A hoist's sheet roof has an opening for its rope, and dripping water must not fall in. Design a small roof over it. The origin is the opening's middle on the sheet.

- Sheet: painted aluminium, 2 mm thick, falling forward at 20°.
- Opening: 44 mm along the slope, 104 mm across.
- Rope: 4 mm thick. It comes out near the origin and runs forward almost level, anywhere within 50 mm to either side.
- Drum: under the sheet, the rope runs onto it 120 mm behind the origin and 4 mm lower. The origin is 2.6 m above the floor.
- Free room: up to 30 mm above the origin, back to 75 mm behind it and forward to 55 mm. To the sides there are 70 mm each way. Two screw heads, 8 mm wide and 3 mm high, stand on the sheet 36 mm ahead of the origin, 45 mm to either side.
- The sheet should need no more holes.
- No load except a careless hand.
- 150 a year.

The rope needs a free way forward, so the visor is a hood that is closed at back and sides and has a slot for the rope in its front wall. Its roof falls gently forward, and water drips from the front edge, 34 mm ahead of the origin. The opening ends about 21 mm ahead, so the drips land clear of it.

Inside it is 106 mm wide, which clears a rope 50 mm off the middle. With an open front, about 21 mm would be free there between sheet and roof, with the rope roughly half-way. That gap would also admit a hand, and 2.6 m above the floor isn't out of reach, which takes 2.7 m. Over the opening's front edge the gap narrows to 17.5 mm, and the rope runs onto the drum 140 mm behind that. ISO 13857 asks for 120 mm behind a slot of 12 to 20 mm, so a stiff roof would do. This one is 2 mm of PA12 across 106 mm, and gives by about 0.09 mm per newton there: a push of 30 N would open the gap past 20 mm, and behind that the standard asks for 850 mm.

So the visor has a front wall, 2 mm thick, with its outer face 30 mm ahead of the origin, clear of the screw heads. The rope's slot in it is as wide as the inside and 12 mm high, from 7 mm below the origin's level to 5 mm above; behind that, 100 mm is enough, and the rope runs onto the drum 150 mm behind it. The wall also stiffens the roof's edge. Even at 0.09 mm per newton, 30 N would open the slot only to 14.7 mm, and 120 mm is enough for that. Two notches at the wall's foot, 4 mm wide and 2 mm high, let water out.

The side walls are 2 mm thick. A foot 8 mm wide outside the side walls, and another at the back, give glue enough area, so the sheet needs no holes. The strip under the rope's slot is glued down too, as a push of 30 N would break it if only its ends held it. At 150 a year, printing in PA12 saves a tool for a wedge-shaped part of this size.

The model, in build123d:

```python
"""Visor. Roof over the rope's opening, with a slot for the rope in its front wall; it is glued on the hoist's sheet roof, which the names below call the hood.
x runs forward, y up and z across. The opening's middle, the brief's origin, lies at x = -60, y = 351.1, z = 0."""

import math
from build123d import *

HOIST_REAR, HOIST_STEP, HOIST_WAIST, HOIST_ROOF, HOIST_TOP = -375, -250, 140, 360, 384
HOIST_BACKS = [(-140, HOIST_TOP, 40), (-208, HOIST_TOP, 30), (-235, HOIST_ROOF, 20), (HOIST_REAR, HOIST_ROOF, 16),
               (HOIST_REAR, HOIST_WAIST, 14), (HOIST_STEP, HOIST_WAIST, 20), (HOIST_STEP, 27, 25), (-223, 0, 25)]
HOIST_BROW = 332  # height of the hoist's side plates at their front
PLATE_OUTLINE = [(0, 0), (0, HOIST_BROW), *HOIST_BACKS]
SKIN_BEND = 6
SKIN_IN = 3
SKIN_SEAM = 286
ROPE_SLOT_W = 104
VISOR_FROM, VISOR_TO, VISOR_TOP, VISOR_WALL, VISOR_FOOT = -92, -26, 362, 2, 10  # keeps drips out of the rope slot
VISOR_FRONT, VISOR_SLOT_AT, VISOR_SLOT_H = -30, 350, 12  # the front wall's outer face, and its slot, which keeps hands from the drum (ISO 13857: up to 12 high, 100 deep)
VISOR_NOTCH_W, VISOR_NOTCH_H = 4, 2  # water leaves under the front wall


def polar(r, angle, centre=(0, 0)):
    return centre[0] + r * math.cos(math.radians(angle)), centre[1] + r * math.sin(math.radians(angle))


def outline(points, plane=Plane.XY):
    """A sketch through corners (x, y); a third number rounds the corner or, if negative, chamfers it."""
    area = sum(a[0] * b[1] - b[0] * a[1] for a, b in zip(points, [*points[1:], points[0]]))
    with BuildSketch(plane) as sketch:
        Polygon(*[p[:2] for p in (points if area > 0 else points[::-1])], align=None)
        for x, y, size in [p for p in points if len(p) > 2 and p[2]]:
            corner = sketch.vertices().sort_by_distance((x, y, 0))[0]
            fillet(corner, size) if size > 0 else chamfer(corner, -size)
    return sketch.sketch


def turn_at(a, b, c):
    """Degrees by which the way from a over b to c turns left."""
    u, v = Vector(b[0] - a[0], b[1] - a[1]), Vector(c[0] - b[0], c[1] - b[1])
    return math.degrees(math.atan2(u.cross(v).Z, u.dot(v)))


def inset(points, by, closed=True):
    """The corners moved to the left of their way, with their radii."""
    out = []
    for k, p in enumerate(points):
        before, after = points[k - 1], points[(k + 1) % len(points)]
        first, last = not closed and k == 0, not closed and k == len(points) - 1
        a, b = (p, after) if first else (before, p)
        turn = 0 if first or last else turn_at(before, p, after)
        x, y = polar(by / math.cos(math.radians(turn / 2)), math.degrees(math.atan2(b[1] - a[1], b[0] - a[0])) + turn / 2 + 90, p)
        out.append((x, y, p[2] - math.copysign(1, turn) * by if len(p) > 2 else 0))
    return out


BROW_SLOPE = math.degrees(math.atan2(HOIST_TOP - HOIST_BROW, HOIST_BACKS[0][0]))  # the way the sheet roof runs from its front edge, up and back
SKIN = [(*p[:2], SKIN_BEND) for p in inset(PLATE_OUTLINE, SKIN_IN)]
HOOD_PATH = [polar(SKIN_IN, BROW_SLOPE + 90, polar(2, BROW_SLOPE, (0, HOIST_BROW))), *SKIN[2:6], (SKIN[5][0], SKIN_SEAM + 0.5)]


def on_hood(u):
    """The point of the sheet roof's outer face at x = u."""
    return polar((u - HOOD_PATH[0][0]) / math.cos(math.radians(BROW_SLOPE)), BROW_SLOPE, HOOD_PATH[0])


back, front, wall, half = on_hood(VISOR_FROM), on_hood(VISOR_TO), VISOR_WALL, ROPE_SLOT_W / 2 + 1
heel = on_hood(VISOR_FROM - VISOR_FOOT)
with BuildPart() as visor:
    extrude(outline([heel, front, (front[0], VISOR_TOP), (heel[0], heel[1] + wall)]), amount=half + wall, both=True)
    extrude(outline([heel, front, (front[0], front[1] + wall), (heel[0], heel[1] + wall)]), amount=half + VISOR_FOOT, both=True)
    extrude(outline([back, front, (front[0], VISOR_TOP - wall), (back[0], back[1] + wall)]), amount=half, both=True, mode=Mode.SUBTRACT)
    extrude(outline([on_hood(VISOR_FRONT - wall), on_hood(VISOR_FRONT), (VISOR_FRONT, VISOR_TOP), (VISOR_FRONT - wall, VISOR_TOP)]), amount=half, both=True)  # front wall
    with Locations((VISOR_FRONT - wall / 2, VISOR_SLOT_AT)):
        Box(2 * wall, VISOR_SLOT_H, 2 * half, mode=Mode.SUBTRACT)
    with Locations(*[(*on_hood(VISOR_FRONT - wall / 2), z) for z in (-half / 2, half / 2)]):
        Box(2 * wall, 2 * VISOR_NOTCH_H, VISOR_NOTCH_W, mode=Mode.SUBTRACT)

result = visor.part
```
